This is the flat carrier from which a drone's battery hangs. The pack is strapped against its underside.

Positions are from its centre, with y along the aircraft:
- Two brackets stand on the top face at y = ±34.5 mm. Each has M2.5 threads at x = ±12.5 mm, and the screws come from below.
- Nothing may stick out of the underside, where it would press into the pack.
- Straps up to 40 mm wide go through the tray and round the pack.
- Load: 1.5 kg, rising to 1.5 g at full throttle.
- It should add little weight and stand outdoor use.
- 10,000 a year.

A flat plate with holes is enough, so I take FR4 laminate without copper, drilled and routed by a board house and then countersunk.

The flush underside sets the thickness. A 5.6 mm countersunk head over a 2.7 mm hole needs 1.45 mm of depth. In 1.6 mm sheet almost nothing would remain under it; 2 mm leaves 0.55 mm.

Strength is no issue. With the load in the middle of the 69 mm span, bending is 14.7 × 1.5 × 69 / 4 = 380 N·mm. The section across the slots has 26.8 mm of width left in all and sees 21 MPa.

The tray is 40 × 99 mm, which leaves 15 mm beyond each row of screws. Two slots, 42 × 3.6 mm, run lengthwise 11.8 mm either side of the middle and pass a 40 mm strap. The sides are waisted to 34 mm between the ends.

The part in CadQuery (millimetres):

```python
"""Battery tray."""

import cadquery as cq

SIDES = (1, -1)
M25, M3 = 2.5, 3
CLEAR = {M25: 2.7, M3: 3.2}
SUNK_HEAD = 5.6
BRACKET_PITCH = 69
BRACKET_SCREW_X = 12.5
TRAY_T = 2
BATTERY_TRAY, BATTERY_TRAY_WAIST, BATTERY_TRAY_END, BATTERY_TRAY_RAMP = (40, 99, 3), 34, 21, 4
BATTERY_SLOT, BATTERY_SLOT_X = (42, 3.6), 11.8  # for straps to 40 mm wide
BATTERY_HOLES = [(i * BRACKET_SCREW_X, j * BRACKET_PITCH / 2) for j in (-1, 1) for i in SIDES]


def both_sides(points):
    """An outline that is symmetric about its second axis, from its right half."""
    return [*points, *[(-u, v) for u, v in reversed(points)]]


width, length, corner = BATTERY_TRAY
ramp = length / 2 - BATTERY_TRAY_END
side = [(width / 2, length / 2), (width / 2, ramp), (BATTERY_TRAY_WAIST / 2, ramp - BATTERY_TRAY_RAMP)]
tray = (
    cq.Workplane("XY")
    .polyline(both_sides([*[(x, -y) for x, y in side], *reversed(side)]))
    .close()
    .extrude(TRAY_T)
    .edges("|Z")
    .fillet(corner)
)
slots = (
    cq.Workplane("XY")
    .pushPoints([(i * BATTERY_SLOT_X, 0) for i in SIDES])
    .slot2D(*BATTERY_SLOT, angle=90)
    .extrude(TRAY_T)
)
tray = tray.cut(slots)

# The pack is strapped under the tray, so the screws' heads lie flush there
tray = (
    tray.faces("<Z")
    .workplane(origin=(0, 0, 0))
    .pushPoints(BATTERY_HOLES)
    .cskHole(CLEAR[M25], SUNK_HEAD, 90)
)

result = tray
```
